Inside a cold cathode gauge's tube we need a piece that leads the magnetic field from the wall in towards the axis, while gas still flows past it into the discharge space.

Take the step in the tube's bore as datum. Below it the bore is 25 mm, above it 24 mm. The piece goes in from below, rests under the step and is kept by a 1.2 mm circlip in a 1.3 mm groove, whose upper flank is 6.0 mm below the datum. A magnet plate outside the tube covers the same 6 mm of height. On the axis stands a 2 mm anode at up to 3.3 kV. Its tip ends 4 mm below the datum and may be 0.5 mm off centre.

Gas conductance should be at least 3 l/s for nitrogen. The piece lives in ultra-high vacuum, is baked at 250 °C and comes out for polishing. Yearly need: 500.

A magnetic steel that doesn't rust and can be polished points to ferritic stainless 430. The shape is a plain disc, turned and parted off from bar, with the gas holes drilled afterwards.

It fills the whole 6 mm between step and circlip, level with the magnet plate outside, so the flux crosses little but the tube's wall. The only play for fitting is the circlip's 0.1 mm in its groove, so the disc must not be thicker than 6 mm. At 24.9 mm it slides in the 25 mm bore and can be drawn out by hand.

The eye is 5 mm. That leaves 1.5 mm round the anode, and 1 mm if the anode is 0.5 mm off.

Four 5 mm holes on a 16 mm circle pass the gas: 4 x 0.196 cm² x 11.6 l/s per cm² x 0.47 for their length gives about 4 l/s. They leave 3 mm of steel round the eye and nearly 2 mm at the rim, so the flux still has a path inwards. The edges of rim and eye are chamfered 0.3 mm.

The part in CadQuery (millimetres):

```python
"""Pole insert. z = 0 is its underside, on the circlip; the datum, the step in the bore, is at z = 6."""

import cadquery as cq

PLAY = 0.1  # sliding fits, off the shaft
EDGE = 0.3  # edge break
BORE_D = 25
INSERT_T, INSERT_EYE, GAS_HOLES, GAS_HOLE_D, GAS_CIRCLE = 6, 5, 4, 5, 16

result = (
    cq.Workplane("XY")
    .circle((BORE_D - PLAY) / 2)
    .circle(INSERT_EYE / 2)
    .extrude(INSERT_T)
    .edges("%CIRCLE")
    .chamfer(EDGE)
    .faces(">Z")
    .workplane()
    .polarArray(GAS_CIRCLE / 2, 0, 360, GAS_HOLES)
    .hole(GAS_HOLE_D)
)
```
